Background: each robot has four mechanical end stops. At the end of travel a lug on the neighbouring link meets a rubber sleeve, and this part stands inside the sleeve.

1. It stands in a ductile iron casting, in a bore 50 mm across and 70 mm deep. An M8 thread, 12 mm long, continues from the bore's floor.
2. The sleeve is bought: 31.5 mm bore, 56 outside, 48 long. It must stay on by its own grip.
3. Worst case: 17.4 kN m at 275 mm radius, so 63 kN across the part, centred 30 mm above the casting's face. This must not bend it.
4. In a harder crash it may bend, but the casting must survive and the part must be replaceable from outside.
5. 800 a year; indoors.

The part is a short cantilever that must yield before its casting does. I turn it from 42CrMo4 bar, tempered once it is roughed out, and blacken it.

Above the face it is 32 mm across, half a millimetre over the sleeve's bore, so the sleeve grips. It stands 50 mm out, 2 more than the sleeve. At the root, 63 kN x 30 mm = 1.9 kN m gives about 600 MPa, below the roughly 750 at which this steel yields. A 2 mm fillet eases the corner.

The foot fills the 50 mm bore over its full 70 mm, with 0.04 of play. That spreads the 63 kN to about 120 MPa at the bore's mouth. In a harder crash the dog passes on no more than it takes to bend it: about 4.0 kN m, or 133 kN at 30 mm. The mouth then sees about 250 MPa, which ductile iron bears.

A long M8 screw down the middle only holds the dog in. Its head sits on the floor of a 15 mm counterbore, 31 mm deep, and stays clear of the lug. A bent dog is unscrewed and drawn out.

The model, in build123d:

```python
"""Stop dog."""

from build123d import *

LEAD = 0.8  # lead-in chamfers
SLIP = 0.04  # comes off a spigot
CLEARANCE = {3: 3.4, 4: 4.5, 5: 5.5, 6: 6.6, 8: 9, 10: 11, 12: 13.5, 16: 17.5, 20: 22, 24: 26}
SPOT_FACE = {5: 10, 6: 11, 8: 15, 10: 18, 12: 20, 16: 26, 20: 33, 24: 48}
DOG = 32
DOG_FOOT = 50
DOG_ROOT = 2
DOG_DEEP = 70
DOG_OUT = 50
DOG_FLOOR = 19
DOG_SCREW = 8


def profile(points):
    """A half section through (radius, z), to revolve about z."""
    return Face(Wire.make_polygon([(r, 0, z) for r, z in points]))


def stepped(*steps, inside=False, lead=LEAD):
    """(radius, z) along a shaft or bore of steps (diameter, from, to), with its outside corners chamfered."""
    way, points = (1 if inside else -1), []
    for k, (d, low, high) in enumerate(steps):
        for other, z, along in ((k - 1, low, 1), (k + 1, high, -1)):
            rise = (steps[other][0] - d) / 2 * way if 0 <= other < len(steps) else 2 * lead
            cut = min(lead, rise / 2)
            corner = [(d / 2 + way * cut, z), (d / 2, z + along * cut)] if cut > 0 else [(d / 2, z)]
            points += corner[::along]
    return points


def half_section(outside, inside=None):
    return profile(outside + (inside[::-1] if inside else [(0, outside[-1][1]), (0, outside[0][1])]))


DOG_OUTSIDE = stepped((DOG_FOOT - SLIP, -DOG_DEEP, 0), (DOG, 0, DOG_OUT))
DOG_INSIDE = stepped((CLEARANCE[DOG_SCREW], -DOG_DEEP, DOG_FLOOR), (SPOT_FACE[DOG_SCREW], DOG_FLOOR, DOG_OUT), inside=True, lead=0)

with BuildPart() as dog:
    revolve(half_section(DOG_OUTSIDE, DOG_INSIDE), Axis.Z)
    fillet(dog.edges().filter_by(GeomType.CIRCLE).sort_by_distance((DOG / 2, 0, 0))[0], DOG_ROOT)

result = dog.part
```
